- Roof and two long sides of a flat diesel tank in a generator skid; 400 a year.
- Datum: one end of the tank, mid-width, top of the bottom plate. That plate is 1,470 x 620 mm, reaches 5 mm past the datum end and has to stand out all round.
- Flat end plates close both ends. Two baffles hang from the roof at 570 and 970 mm.
- Cross-members pass 92.9 mm above the datum.
- The tank must hold 75 L, air included.
- Roof ports (along, across): 30 mm boss pilots at (250, -255), (330, -255), (400, -255), (1,311, 260) and (1,390, -40); a 50.8 mm filler tube at (1,228, 250).
- An 18.5 kg battery stands on the roof at (465, 222).
- Overfilled, fuel stands 310 mm above the roof in the filler.
- It must stay fuel-tight.

One sheet folded to an upside-down U makes the roof and both sides. The long top edges are then bends, and the only long seams are at the bottom plate, where a welder can reach them from outside.

The shell is 1,460 x 610 mm, which leaves a 5 mm ledge of bottom plate for an outside weld. It is 87.9 mm high and so passes 5 mm under the cross-members. Inside, 1,455 x 605 x 85.3 mm gives 75 L.

I use 2.66 mm S235, laser-cut and folded on a long brake. An overfilled neck presses the roof upward with 840 × 9.81 × 0.31 = 2.6 kPa. Over the longest bay, 567 mm between end and baffle, a clamped strip sees 0.0026 × 567² / (2 × 2.66²) = 59 MPa.

The port holes are cut in the flat blank, 0.2 mm over the boss pilots and 0.3 mm over the filler tube. The bosses drop in and locate themselves for welding. The filler tube has no shoulder, so its hole only centres it: it must be held with 42 mm standing above the roof while it is tacked.

The model, in FreeCAD:

```python
"""Tank shell."""

import FreeCAD as App
import Part
from FreeCAD import Vector

FLOOR_T = 2.66
RAIL_T = 4.76
FLOOR_Z = 105
FLOOR_TOP = FLOOR_Z + FLOOR_T
TANK_X0, TANK_X1, TANK_Y0, TANK_Y1, TANK_Z = -450, 1010, -265, 345, 203
TANK_UNDER = FLOOR_TOP + RAIL_T
TANK_FLOOR = TANK_UNDER + FLOOR_T
TANK_L, TANK_W, TANK_H = TANK_X1 - TANK_X0, TANK_Y1 - TANK_Y0, TANK_Z - TANK_FLOOR
TANK_Y = (TANK_Y0 + TANK_Y1) / 2
FEED_AT, RETURN_AT, SENDER_AT, SUMP_AT = (-120, -215), (-50, -215), (-200, -215), (940, 0)
TANK_VENT_AT = (861, 300)
TANK_PORTS = (FEED_AT, RETURN_AT, SENDER_AT, TANK_VENT_AT, SUMP_AT)
BOSS_PILOT = 30
FILLER_X = 778
NECK_D = 50.8
SPIGOT_Y = 290


def rounded_box(width, height, radius):
    """A box as long as the tank, with its two long top edges rounded."""
    box = Part.makeBox(TANK_L, width, height, Vector(0, -width / 2, 0))
    edges = [e for e in box.Edges
             if abs(e.Length - TANK_L) < 1e-6 and abs(e.CenterOfMass.z - height) < 1e-6]
    return box.makeFillet(radius, edges)


outside = rounded_box(TANK_W, TANK_H, 2 * FLOOR_T)
inside = rounded_box(TANK_W - 2 * FLOOR_T, TANK_H - FLOOR_T, FLOOR_T)
shell = outside.cut(inside)

ports = [(BOSS_PILOT + 0.2, spot) for spot in TANK_PORTS] + [(NECK_D + 0.3, (FILLER_X, SPIGOT_Y))]
for d, (x, y) in ports:
    shell = shell.cut(Part.makeCylinder(d / 2, FLOOR_T, Vector(x - TANK_X0, y - TANK_Y, TANK_H - FLOOR_T)))

result = shell
Part.show(result)
```
